Design the plate that closes a CubeSat's front and anchors its stack. Datum: the satellite's axis, y across, z up.

- Front face 7 mm behind the rail ends; all edge screws 10 mm behind them.
- Frames 94 mm apart above and below, M2.5 at y ±22. Side panels 93 mm apart, M2.5 at z ±32.
- M3 stack rods end here, 1 mm behind the front face: (±40, -42.86), (-36.2, 42.86), (37.47, 42.86).
- Outside: lens baffle, 26 mm, at (-16, 0); patch antenna at (21, 0), M2.5 on a 31 mm square; sun sensor at (-16, 27), M2 18 mm apart in y; burner block at (-35, -24), M1.6 25 mm apart in z.
- Antenna carriers: M2.5 pairs 10 mm apart in y, centred (5.95, 38) and (11.05, -38).
- Inside: feed board, y 2.5 to 16.5, M2 at (13.5, ±28), grounded here; wires out at (8.5, ±43.5).
- Harness lanes beyond y ±39, z -24 to -4.

The stack pulls with 340 N. Three a year.

Many pieces meet here, so the plate's job is to hold threads in the right places. It is 6061, milled from plate: pocketed and drilled from inside, turned over and faced, with its edges drilled in a jig.

A thickness of 6 mm puts the edge screws, 10 mm behind the rail ends, in the middle of the edge. It also gives each M3 rod 5 mm of thread, or 1.7 diameters, as the rods stop 1 mm behind the front face. The stack's 340 N comes to 85 N a rod, and to 85 N on each of the four frame screws.

Inside, two pockets 2 mm deep save mass and leave a 4 mm floor. Between them a full-height land, 14 mm wide, carries the feed board. The board's M2 threads stay bare, because they ground it.

The 26 mm hole takes the baffle. Holes of 4.5 mm pass the patch's and sensor's leads in soft bushes, and holes of 4 mm do so for the antenna wires. Both sides are notched for the harness.

CAD program (OpenSCAD, mm):

```openscad
// Front plate. Its x and y are the brief's y and z; its z runs to the rear from the front face, at 0.

$fn = 96;
eps = 0.01;

function about(size, middle = 0) = [middle - size / 2, middle + size / 2];
function grid(du, dv, middle = [0, 0]) = [for (u = about(du, middle[0]), v = about(dv, middle[1])) [u, v]];

RODS = [[-40, -42.86], [40, -42.86], [-36.2, 42.86], [37.47, 42.86]];
ROD_THREAD = 3;
CHANNEL_Y = 39;  // the harness runs in a notch on each side
CHANNEL_Z = [-24, -4];
RIB = [93, 94];
RIB_T = 6;
RIB_WEB = 4;
RIB_OPENING = [68, 72];
FRAME_SCREW = 22;
SIDE_SCREW = 32;
LEAD_HOLE = 4.5;
FEED_HOLE = 4;
CAMERA_AT = [-16, 0];
BAFFLE_D = 26;
PATCH_AT = [21, 0];
PATCH_HOLES = 31;
SUN_FRONT = [-16, 27];
SENSOR_HOLES = 18;
BURNER_HOLES = 25;
TIP_Z = -24;
TIP_BURNER_Y = -35;
ANTENNA_Y = 8.5;
ROOT_W = 6.5;
SLOT_W = 12;
SIDE_PLAY = 0.2;
SLOT = [-ROOT_W / 2 - SIDE_PLAY, SLOT_W - ROOT_W / 2 - SIDE_PLAY];
CARRIER_SCREWS = [for (y = about(10, (SLOT[0] + SLOT[1]) / 2)) [y, 38]];
FEED_Z = 43.5;
FEED_BOARD = [-8, 6];
FEED_SCREWS = [for (z = about(56)) [-5, z]];

function unit(v) = v / norm(v);
function turned_over(spots) = concat(spots, [for (p = spots) -p]);
function in_lane(spots) = [for (p = spots) [ANTENNA_Y - p[0], p[1]]];

// An outline of square corners [u, v, radius].
module rounded_outline(corners) {
    n = len(corners);
    steps = $fn / 4;
    polygon([
        for (i = [0 : n - 1])
            let (
                c = corners[i],
                p = [c[0], c[1]],
                before = corners[(i + n - 1) % n],
                after = corners[(i + 1) % n],
                a = unit([before[0], before[1]] - p),
                b = unit([after[0], after[1]] - p)
            )
            for (k = [0 : steps])
                let (t = 90 * k / steps)
                p + c[2] * ((1 - sin(t)) * a + (1 - cos(t)) * b)
    ]);
}

// A rectangle with a notch for the harness on each side.
module card_outline(width, height) {
    w = width / 2;
    h = height / 2;
    side = [
        [w, -h, 2],
        [w, CHANNEL_Z[0], 1],
        [CHANNEL_Y, CHANNEL_Z[0], 3.1],
        [CHANNEL_Y, CHANNEL_Z[1], 3.1],
        [w, CHANNEL_Z[1], 1],
        [w, h, 2]
    ];
    rounded_outline(concat(side, [for (i = [5 : -1 : 0]) [-side[i][0], side[i][1], side[i][2]]]));
}

// Cutter for holes through the plate.
module holes(d, spots) {
    for (p = spots)
        translate([p[0], p[1], -eps])
            cylinder(d = d, h = RIB_T + 2 * eps);
}

// Cutter for a pocket over the ranges u and v, from the rear face down to the web.
module pocket(u, v, r) {
    translate([0, 0, RIB_WEB])
        linear_extrude(RIB_T - RIB_WEB + eps)
            offset(r = r)
                translate([u[0] + r, v[0] + r])
                    square([u[1] - u[0] - 2 * r, v[1] - v[0] - 2 * r]);
}

// What the decks, the ribs and the front plate share; z is the satellite's long axis.
module rib() {
    difference() {
        linear_extrude(RIB_T) card_outline(RIB[0], RIB[1]);
        holes(ROD_THREAD, RODS);
        for (s = [-1, 1]) {
            for (u = about(2 * FRAME_SCREW))
                translate([u, s * (RIB[1] / 2 + eps), RIB_T / 2])
                    rotate([s * 90, 0, 0])
                        cylinder(d = 2.5, h = 7 + eps);
            for (v = about(2 * SIDE_SCREW))
                translate([s * (RIB[0] / 2 + eps), v, RIB_T / 2])
                    rotate([0, -s * 90, 0])
                        cylinder(d = 2.5, h = 6 + eps);
        }
    }
}

// Lightens the plate on both sides of a feed board's land, and drills it for the board and two carriers.
module antenna_seat(width) {
    low = ANTENNA_Y - FEED_BOARD[1];
    high = ANTENNA_Y - FEED_BOARD[0];
    for (span = [[-width / 2, low], [high, width / 2]])
        pocket(span, about(RIB_OPENING[1] - 6), 6);
    holes(2.5, in_lane(turned_over(CARRIER_SCREWS)));
    holes(FEED_HOLE, in_lane(turned_over([[0, FEED_Z]])));
    holes(2, in_lane(FEED_SCREWS));  // these threads stay bare, and ground the board
}

module front_plate() {
    difference() {
        rib();
        antenna_seat(RIB_OPENING[0] - 4);
        holes(BAFFLE_D, [CAMERA_AT]);
        holes(LEAD_HOLE, [PATCH_AT, SUN_FRONT]);
        holes(2.5, grid(PATCH_HOLES, PATCH_HOLES, PATCH_AT));
        holes(2, [for (u = about(SENSOR_HOLES, SUN_FRONT[0])) [u, SUN_FRONT[1]]]);
        holes(1.6, [for (v = about(BURNER_HOLES, TIP_Z)) [TIP_BURNER_Y, v]]);
    }
}

front_plate();
```
